A small servomotor drives a toothed belt inside a robot's wrist. Please design what holds the motor and lets a fitter set the belt. Take the motor's axis as the datum, x toward the driven pulley (10° off the line of centres is fine), y up.

The motor is 38 mm square, with a 30 mm pilot 2.5 mm high and M4 threads at (16.3, -16.3) and (-16.3, 16.3). It hangs through a 41 × 40 mm opening in a flat housing face. That face has M4 threads at (-12, -27), (14, -27) and (25, -6). The pulley starts 12 mm above the face, and screw heads have to stay under it; the belt's middle runs at 17 mm. A wall of the housing runs along x at y = 20.9, and a post 12.6 mm across stands on the face at (-26.5, -19.5). Belt pull is some 25 N running and 80 N at peak. The belt needs about ±1 mm of adjustment. 6,000 a year.

The forces are small and the motor's flange lies flush with the housing face, so a flat plate does the job: 3 mm mild steel, laser-cut and zinc plated. The belt pulls 17 mm above the face, which at peak tips the motor with 80 × 17 = 1,360 N mm. Even if the strip of plate beside the motor, 50 × 3 mm, took all of that, its stress would be only 1,360 / (50 × 3² / 6) = 18 MPa. Plate and M4 heads together stand 7 mm high, well under the pulley at 12 mm.

A 30.2 mm bore centres the motor on its pilot, and two 4.5 mm holes take its screws. Motor and plate then move as one.

The three housing screws pass through slots, 4.5 mm wide and 2 mm longer than a round hole, all along x. With the screws slack, the plate slides by 1 mm either way. At 10° to the belt that still changes the centre distance by 0.98 mm. Tightened, the screws hold by friction.

The outline follows the motor on one side and spreads to the three screws on the other. Its corners are rounded to 3 mm. It ends 0.4 mm short of the wall, and steps in by 2 mm beside the post, where 0.45 mm stays free with the plate slid fully back, by that 1 mm and the 0.25 mm of play that an M4 screw has in its slot.

The part in CadQuery (millimetres):

```python
"""Motor plate. The origin is on the motor's axis; z = 0 is the face under the screw heads, and z = 3 lies on the housing.

MOTOR_SCREWS is given as the motor has it, with y and z reversed.
"""

import math
import cadquery as cq

CLEARANCE = {2.5: 2.9, 3: 3.4, 4: 4.5, 5: 5.5, 6: 6.6, 8: 9}

MOTOR_PILOT = 30
MOTOR_PLATE_T = 3
MOTOR_SCREWS = [(46 / 2 * math.cos(math.radians(a)), 46 / 2 * math.sin(math.radians(a))) for a in (45, 225)]
PLATE_SLOTS = [(-12, -27), (14, -27), (25, -6)]

plate = (
    cq.Workplane("XY")
    .polyline([(-20.5, 20.5), (22, 20.5), (32, 4), (32, -14), (22, -33), (-18.5, -33), (-18.5, -14), (-20.5, -4)])
    .close()
    .extrude(MOTOR_PLATE_T)
    .edges("|Z")
    .fillet(3)
    .faces(">Z")
    .workplane(origin=(0, 0, 0))
    .hole(MOTOR_PILOT + 0.2)
    .pushPoints([(x, -y) for x, y in MOTOR_SCREWS])
    .hole(CLEARANCE[4])
    .pushPoints(PLATE_SLOTS)
    .slot2D(2 + CLEARANCE[4], CLEARANCE[4])  # the motor slides to tension its belt
    .cutThruAll()
)

result = plate
```
